Under the closed film of a small switch housing, a finger's push has to reach a tactile switch on the board. Heights are from the top of the tactile switch's plunger.

- Plunger: 2.2 mm across, 0.25 mm of travel, about 4 N.
- Housing face: underside at 1.8 mm, with a round hole of 5.8 mm.
- Film: underside at 3.4 mm, 0.1 mm thick; it must not be cut or pierced.
- A foam washer, 5.4 × 8.7 × 1.5 mm, sits below the housing face. Squeezed to 1 mm, it keeps this part on its plunger without rattle.
- The part must not fall out or jam when pressed off-centre.
- 500 a year go into the switches.

Everything here is round, so I turn the key from acetal rod, which slides well in a plastic hole without grease.

A flange 8.7 mm across and 0.8 mm thick rests on the plunger. It leaves 1 mm under the housing face, just what the foam should be squeezed to, and it is wider than the hole, so the key is captive. The stem is 5.4 mm across and has 0.2 mm of play a side.

The total height is 3.4 mm, so the crown touches the film at rest and no travel is lost. The crown is rounded and ends in a 2 mm flat, because a sharp edge would wear through a 0.1 mm film. The foot is faced to length after parting, since height decides the feel.

The part in FreeCAD (millimetres):

```python
"""Key."""

import math

import FreeCAD as App
import Part
from FreeCAD import Vector

FACE_Z = 9
PLATE_Z = 6.9
FOIL_RECESS = 0.5
KEY_STEM_D = 5.4
KEY_WASHER, KEY_WASHER_GAP = (KEY_STEM_D, 8.7, 1.5), 1  # foam, squeezed by a third: it keeps the key on its switch with 0.4 N
BOARD, BOARD_Z = (48.5, 14.6, 1), 1.6
BOARD_TOP = BOARD_Z + BOARD[2]
TACT = (4.2, 3.2, 2.5)


def turned(corners):
    """A solid of revolution about z. A corner is (radius, z), or (radius, z, R) if an arc leads to it."""
    edges = []
    for start, end in zip(corners, corners[1:] + corners[:1]):
        a, b = Vector(start[0], 0, start[1]), Vector(end[0], 0, end[1])
        if len(end) == 3:
            chord = b - a
            sagitta = end[2] - math.sqrt(end[2] ** 2 - (chord.Length / 2) ** 2)
            outward = Vector(chord.z, 0, -chord.x).normalize()
            edges.append(Part.Arc(a, (a + b) * 0.5 + outward * sagitta, b).toShape())
        else:
            edges.append(Part.LineSegment(a, b).toShape())
    section = Part.Face(Part.Wire(edges))
    return section.revolve(Vector(0, 0, 0), Vector(0, 0, 1), 360)


FOIL_Z = FACE_Z - FOIL_RECESS
KEY_Z = BOARD_TOP + TACT[2]
KEY_FLANGE, KEY_HIGH = PLATE_Z - KEY_WASHER_GAP - KEY_Z, FOIL_Z - KEY_Z
KEY_OUTSIDE = [(KEY_WASHER[1] / 2, 0), (KEY_WASHER[1] / 2, KEY_FLANGE), (KEY_STEM_D / 2, KEY_FLANGE), (KEY_STEM_D / 2, KEY_HIGH - 0.5), (1, KEY_HIGH, 5)]

key = turned([(0, 0), *KEY_OUTSIDE, (0, KEY_HIGH)])

result = key
Part.show(result)
```
